Background: in an orbital jig saw, a cam on the crank gear must push a lever down by 0.7 mm once a turn, 3,000 times a minute. This part carries that motion.

Heights are from the gear's axis:
- Cam: 14 mm in diameter, 0.35 mm off the axis, 2.2 mm wide, between two flat faces.
- Guide pins: 4 mm, at 23.7 above and 41.8 below.
- Rotor pinion: 7.6 mm over its teeth, centred 26.3 below; it must pass through at assembly.
- Lever: its flat tail, 7.4 mm wide, lies 60 below at the top of the travel, and a spring holds it up.
- Floor of the gear room: a 7.6 x 2.6 mm slot, 53 to 57 below.

The lever pushes back with up to 350 N. There is grease. Build 100,000 a year.

Everything lies in one plane, so a flat plate does the job: C45, 2 mm thick, blanked, hardened to 45 HRC against wear and tumbled. Between the faces beside the cam it floats with 0.2 mm.

The eye is 14.3 mm high but 15.6 mm wide. The cam's sideways motion is lost in that width, and only its height reaches the plate. The spring keeps the eye's lower edge on the cam.

Two upright slots, 4.3 mm wide and 5.6 long, let the plate slide on the guide pins without turning. A third slot, 9 mm wide, lets the pinion through with 0.7 mm a side.

The foot is 7 mm wide to pass the floor. At 350 N it carries 350 / 14 = 25 MPa. Even if the plate were 7 mm wide from eye to foot, it would buckle only at about 3.4 kN. Every web is over 3 mm, more than the thickness, which suits blanking.

The part in OpenSCAD (millimetres):

```openscad
// Orbit plate.

$fn = 96;

PLAY = 0.3;
MOTOR_Z = 84;
MODULE = 0.7;
HELIX = 30;
PINION_TEETH = 7;
GEAR_TEETH = 58;
FACE_MODULE = MODULE / cos(HELIX);
AXLE_Z = MOTOR_Z + FACE_MODULE * (PINION_TEETH + GEAR_TEETH) / 2;
CAM = 0.35;
CAM_D = 14;
GUIDE_PINS = [68.5, 134];
PIN_SLOT = 4 + PLAY;
PLATE_T = 2;
PLATE_FOOT = 3.5;
KNOB_AT = [56.5, 51.5];
KNOB_ANGLE = 60;
NECK_D = 3.5;
NECK_OFF = 1;
NECK_ANGLE = 60;
LEVER_TOP = KNOB_AT[1] - NECK_D / 2 + NECK_OFF * sin(KNOB_ANGLE + NECK_ANGLE) - PLAY;

// An outline that is symmetric about its second axis, from one half of it.
function both_sides(half) = concat(
    half,
    [for (i = [len(half) - 1:-1:0]) [-half[i][0], half[i][1], half[i][2]]]
);

function unit(v) = v / norm(v);

// The arc that rounds corner p, between its neighbours a and b.
function corner(a, p, b, radius) =
    let (
        u = unit(a - p),
        v = unit(b - p),
        half = acos(u * v) / 2,
        centre = p + unit(u + v) * radius / sin(half),
        start = p + u * radius / tan(half) - centre,
        from = atan2(start[1], start[0]),
        turn = sign(cross(v, u)) * (180 - 2 * half),
        steps = ceil($fn * abs(turn) / 360)
    )
    [for (i = [0:steps])
        centre + radius * [cos(from + turn * i / steps), sin(from + turn * i / steps)]];

// An outline of [x, y, radius] corners.
module rounded(flat) {
    n = len(flat);
    points = [for (p = flat) [p[0], p[1]]];
    polygon([for (i = [0:n - 1])
        each corner(points[(i + n - 1) % n], points[i], points[(i + 1) % n], flat[i][2])]);
}

// A round-ended slot on the middle line.
module slot(v, length, width, across = false) {
    long = length + width + 0.02;
    size = across ? [long, width] : [width, long];
    radius = width / 2 - 0.01;
    translate([0, v, -1])
        linear_extrude(PLATE_T + 2)
            offset(r = radius)
                square([size[0] - 2 * radius, size[1] - 2 * radius], center = true);
}

module plate(flat, t) {
    difference() {
        linear_extrude(t) rounded(flat);
        children();
    }
}

module orbit_plate() {
    pinion = MOTOR_Z - AXLE_Z;
    low = GUIDE_PINS[0] - AXLE_Z;
    high = GUIDE_PINS[1] - AXLE_Z;
    side = [
        [PLATE_FOOT, LEVER_TOP - AXLE_Z, 1],
        [PLATE_FOOT, low - 10, 2],
        [9, low - 4, 3],
        [9, -12, 3],
        [12, -7, 3],
        [12, 8, 4],
        [6, 16, 4],
        [6, high + 6.5, 3]
    ];
    travel = 2 * (CAM + PLAY);
    plate(both_sides(side), PLATE_T) {
        slot(CAM + PLAY / 2 - 0.02, travel, CAM_D + PLAY, true); // the lever's spring keeps its lower edge on the cam
        slot(pinion + CAM, travel, 9);
        slot(low + CAM, travel, PIN_SLOT);
        slot(high + CAM, travel, PIN_SLOT);
    }
}

orbit_plate();
```
